This is the crank arm of a locking handle for sailing winches, 20,000 a year. Heights are from the winch top, on the socket's axis.
- Socket: two 17.5 mm squares, 45 degrees apart. A lock plate turns below the drive, its top face at -22.5.
- A 5.8 mm lock shaft runs up the axis to a lever. The lever's 9.5 mm hub stands at +7.5 and the lever's underside is at +18.
- The lever's lug, 7 mm wide and 2.6 thick, 10 mm out on the arm's centreline, reaches down to +15. It must stop at both ends of a 22.5 degree swing.
- A spring 12.5 mm across surrounds the hub. Its leg reaches 11.8 mm out and bears on the opening-side stop.
- Grip spindle, 200 mm out: tenon 12.02 × 16 mm, shoulder at +31 with a 0.5 mm fillet under it, lower end flared 0.9 mm at 45 degrees.
- Load: 500 N sideways on the spindle at +82.5, both ways, without permanent set.
- Salt spray, rinsed only. At most 280 g.

The load puts 100 N m of torque and 41 N m of tipping on a drive whose size the socket fixes. That is about 153 MPa in its core, so I choose 6061-T6, forged and hard anodised. The star is 17.25 mm across flats. Its R2 root fillet lies in a relief 1.5 mm deep, clear of the socket's mouth, and a 0.8 mm chamfer leads it in.

The spindle also twists the arm, so the section is solid, with only a 1.8 mm recess on top that saves about 10 g. The flanks slope 10 degrees and the boss 3.5, to leave the dies.

A 15 mm well, 10 mm deep, takes the spring and hub. A bay beside it has its two walls 3.5 and 7.2 mm from the centreline, where the lug meets them at each end of its swing. A 3 mm hole through the nose drains the well. The spindle's seat is countersunk underneath for the flare.

The part in CadQuery (millimetres):

```python
"""Arm. Its z = 0 lies 25.7 mm below the winch top, which is at SEAT_Z."""

from math import cos, radians, sin, tan
import cadquery as cq

CRANK = 200
SOCKET_AF = 17.5
DRIVE_AF = SOCKET_AF - 0.25
DRIVE_L, POINT_R, LEAD_IN = 22, 1, 0.8  # the plate locks under splines up to 22.5 deep
ROOT_D, ROOT_R = 18.6, 2.7  # round roots take the cutter and clear the socket's splines
RELIEF_W, RELIEF_DEPTH = 5, 1.5  # sinks the star's fillet into the head, clear of the socket's mouth
RELIEF_R = 2  # that fillet bears 230 MPa at 100 N m
STAR_L = DRIVE_L + RELIEF_DEPTH
SWING = 22.5  # half a spline pitch, from locked to lined up
PLATE_T = 2
LOCK_PLAY = 0.5  # along the shaft
BORE_D = 6
RIVET_H = 1.2
DRIVE_Z = RIVET_H + PLATE_T + LOCK_PLAY
SEAT_Z = DRIVE_Z + DRIVE_L  # rests on the winch top
HEAD_X, HEAD_R, HEAD_H = -2, 17.2, 17.5
HEAD_Z = SEAT_Z + HEAD_H
ARM_TAPER, FLANK, CLIMB = 0.7, 10, 3.3  # degrees
SEAT_END, PAD_END, HEAD_END, PAD_H = 17, 17, 24, 0.8
TOP_EDGE, LOW_EDGE, SOFT_EDGE, BLEND, KNEE_R = 2, 1.2, 0.8, 4, 20
BOSS_R, BOSS_RISE, BOSS_H, BOSS_DRAFT = 12.4, 15, 16, 3.5
BOSS_Z = SEAT_Z + BOSS_RISE
BOSS_TOP = BOSS_Z + BOSS_H
RECESS_X, RECESS_W, RECESS_DEPTH, RECESS_R, RECESS_SLOPE, RECESS_BOW = (27, 183), (17.5, 10.5), 1.8, 2.5, 20, 1
WELL_D, WELL_DEPTH, BAY_L, BAY_R, FLOOR_R = 15, 10, 13, 2.7, 0.5  # for spring and stop lug
DRAIN_D, DRAIN_X, DRAIN_SUNK = 3, -6, 0.3  # from the well's floor out through the nose
DRAIN_Z = HEAD_Z - WELL_DEPTH - DRAIN_SUNK + DRAIN_D / 2
LUG_X = 10
LUG_W = 7
LUG_T = 2.6
LOCKED_WALL = -LUG_W / 2
OPEN_WALL = LUG_X * sin(radians(SWING)) + (LUG_W - LUG_T) / 2 * cos(radians(SWING)) + LUG_T / 2
TENON_D = 12
SHOULDER_R = 0.5
FLARE = 0.9


def slope(angle):
    return tan(radians(angle))


def plan(centre, radius, tail, taper):
    """A round nose, and two sides that close in toward a square tail."""
    x, y = centre + radius * sin(radians(taper)), radius * cos(radians(taper))
    half = y - (tail - x) * slope(taper)
    return (
        cq.Workplane("XY", origin=(0, 0, SEAT_Z))
        .moveTo(x, y)
        .threePointArc((centre - radius, 0), (x, -y))
        .lineTo(tail, -half)
        .lineTo(tail, half)
        .close()
    )


def trapezoid(ends, widths):
    (x0, x1), (w0, w1) = ends, widths
    return [(x0, -w0 / 2), (x1, -w1 / 2), (x1, w1 / 2), (x0, w0 / 2)]


TOP = cq.Plane((HEAD_END, 0, HEAD_Z - PAD_H), (1, 0, slope(CLIMB)), (-slope(CLIMB), 0, 1))
UNDERSIDE = [(-50, SEAT_Z), (SEAT_END, SEAT_Z), (CRANK - BOSS_R - BLEND, BOSS_Z), (CRANK + 50, BOSS_Z)]


def arm_body():
    """The arm without its drive, well and bores."""
    left, right = UNDERSIDE[0][0], UNDERSIDE[-1][0]
    outline = [
        *UNDERSIDE,
        (right, HEAD_Z - PAD_H + (right - HEAD_END) * slope(CLIMB)),
        (HEAD_END, HEAD_Z - PAD_H),
        (PAD_END, HEAD_Z),
        (left, HEAD_Z),
    ]
    side = (
        cq.Sketch()
        .polygon([*outline, outline[0]])
        .vertices(cq.selectors.BoxSelector((0, 0, -1), (CRANK, 100, 1)))
        .fillet(KNEE_R)
    )
    arm = (
        plan(HEAD_X, HEAD_R, CRANK, ARM_TAPER)
        .extrude(BOSS_TOP - SEAT_Z, taper=FLANK)
        .intersect(cq.Workplane("XZ").placeSketch(side).extrude(2 * HEAD_R, both=True))
        .edges(cq.selectors.NearestToPointSelector((HEAD_X - HEAD_R, 0, HEAD_Z)))
        .fillet(TOP_EDGE)
    )
    # Boss under the grip
    boss = cq.Workplane("XY", origin=(CRANK, 0, BOSS_Z)).circle(BOSS_R).extrude(BOSS_H, taper=BOSS_DRAFT)
    arm = (
        arm.union(boss)
        .edges(cq.selectors.BoxSelector((CRANK - BOSS_R, -BOSS_R, BOSS_Z + 1), (CRANK, BOSS_R, BOSS_TOP - 1)))
        .fillet(BLEND)
        .edges(">Z")
        .fillet(SOFT_EDGE)
        .edges(cq.selectors.NearestToPointSelector((HEAD_X - HEAD_R, 0, SEAT_Z)))
        .fillet(LOW_EDGE)
    )
    # Recess between the edge ribs
    corners = trapezoid([x - HEAD_END for x in RECESS_X], RECESS_W)
    rim = (
        cq.Workplane("XY")
        .moveTo(*corners[0])
        .lineTo(*corners[1])
        .lineTo(*corners[2])
        .lineTo(*corners[3])
        .threePointArc((corners[0][0] - RECESS_BOW, 0), corners[0])
        .wire()
        .val()
    )
    recess = cq.Sketch().face(rim).vertices().fillet(RECESS_R)
    arm = arm.cut(cq.Workplane(TOP).placeSketch(recess).extrude(-RECESS_DEPTH, taper=RECESS_SLOPE))
    floor, ribs = sorted(
        arm.faces(cq.selectors.ParallelDirSelector(TOP.zDir)).vals(),
        key=lambda face: face.Center().dot(TOP.zDir),
    )
    return arm.newObject(floor.Edges() + ribs.innerWires()[0].Edges()).fillet(SOFT_EDGE)


def rounded_square(width, radius):
    return (
        cq.Workplane("XY", origin=(0, 0, DRIVE_Z))
        .rect(width, width)
        .extrude(STAR_L)
        .edges("|Z")
        .fillet(radius)
    )


def star():
    square = rounded_square(DRIVE_AF, POINT_R)
    roots = (
        cq.Workplane("XY", origin=(0, 0, DRIVE_Z))
        .polarArray(ROOT_D / 2 + ROOT_R, SWING, 360, 8)
        .circle(ROOT_R)
        .extrude(STAR_L)
    )
    return square.union(square.rotate((0, 0, 0), (0, 0, 1), 2 * SWING)).cut(roots)


def well():
    """The spring's well, and a bay whose two walls stop the lever's lug; one also takes the spring's leg."""
    floor_z = HEAD_Z - WELL_DEPTH
    bay = (
        cq.Workplane("XY", origin=(-BAY_R, LOCKED_WALL, floor_z))
        .rect(BAY_L + BAY_R, OPEN_WALL - LOCKED_WALL, centered=False)
        .extrude(WELL_DEPTH)
        .edges("|Z")
        .fillet(BAY_R)
    )
    return cq.Workplane("XY", origin=(0, 0, floor_z)).circle(WELL_D / 2).extrude(WELL_DEPTH).union(bay)


def drive_root(arm):
    """The edges where the drive meets the head."""
    faces = [face for face in arm.faces("|Z").vals() if face.Center().z < SEAT_Z + RELIEF_R]
    return max(faces, key=lambda face: face.Center().z).innerWires()[0].Edges()


relief = rounded_square(DRIVE_AF + 2 * RELIEF_W, POINT_R + RELIEF_W).faces(">Z").edges().fillet(RELIEF_R)

# Star drive, rooted in its relief
arm = arm_body()
for angle in (0, 2 * SWING):
    arm = arm.cut(relief.rotate((0, 0, 0), (0, 0, 1), angle))
arm = arm.union(star())
arm = arm.newObject(drive_root(arm)).fillet(RELIEF_R)
arm = arm.faces("<Z").edges().chamfer(LEAD_IN)

# Spring well, lock shaft's bore and drain
arm = (
    arm.cut(well())
    .faces("|Z")
    .faces(cq.selectors.NearestToPointSelector((0, 0, HEAD_Z - WELL_DEPTH)))
    .edges()
    .fillet(FLOOR_R)
)
arm = arm.cut(cq.Workplane("XY").circle(BORE_D / 2).extrude(HEAD_Z))
arm = arm.cut(cq.Workplane("YZ", origin=(DRAIN_X, 0, DRAIN_Z)).circle(DRAIN_D / 2).extrude(-HEAD_R))

# Spindle's seat
arm = (
    arm.copyWorkplane(cq.Workplane(cq.Plane((CRANK, 0, BOSS_Z), (1, 0, 0), (0, 0, -1))))
    .cskHole(TENON_D, TENON_D + 2 * FLARE, 90)
    .faces(">Z")
    .edges(cq.selectors.RadiusNthSelector(0))
    .chamfer(SHOULDER_R)
)

result = arm
```
